- Job: clamp the outer ring of a lead screw's bearing in its housing, and let it out again for service.
- Housing: internal thread M36x1, which starts 1 mm above the bearing's face and ends at the housing's mouth, 5.5 mm above that face.
- Bearing: outer diameter 22 mm. Only its outer ring may be touched.
- A collar of 17 mm turns with the screw and passes through the middle.
- In some places a pulley runs 1 mm beyond the housing's mouth, so nothing may stand out.
- Axial load up to 622 N from the bearing.
- Six per machine, 600 a year; dusty workshop air.

Nothing may project from the housing, so the ring has no hexagon or rim. It is a plain disc, 5.5 mm thick, that ends flush with the mouth. Two blind holes, 3 mm across and 3 mm deep, take a pin spanner. They lie 14 mm from the axis, between bore and thread, and leave 2.5 mm of metal beneath them.

The bore is 19 mm. It clears the rotating collar by 1 mm all round and leaves an annulus from 19 to 22 mm to press on the bearing's outer ring.

The ring is turned from 6061-T6 and threaded M36x1 over its full thickness, of which 4.5 mm engages. The fine pitch lets it be drawn up gently. Chamfers of 0.5 mm help the thread start. Black anodising finishes it.

CAD program (FreeCAD, mm):

```python
"""Bearing ring."""

import FreeCAD as App
import Part
from FreeCAD import Vector

LEAD_IN = 0.5
SHOULDER_D = 19
RING_D = 36
RING_T = 5.5
RING_PINS, RING_PIN_D, RING_PIN_DEPTH = [(14, 0), (-14, 0)], 3, 3  # for a pin spanner

part = Part.makeCylinder(RING_D / 2, RING_T)
part = part.makeChamfer(LEAD_IN, [e for e in part.Edges if isinstance(e.Curve, Part.Circle)])

holes = [Part.makeCylinder(SHOULDER_D / 2, RING_T + 2, Vector(0, 0, -1))]
for x, y in RING_PINS:
    holes.append(Part.makeCylinder(RING_PIN_D / 2, RING_PIN_DEPTH + 1, Vector(x, y, RING_T - RING_PIN_DEPTH)))

result = part.cut(holes)
Part.show(result)
```
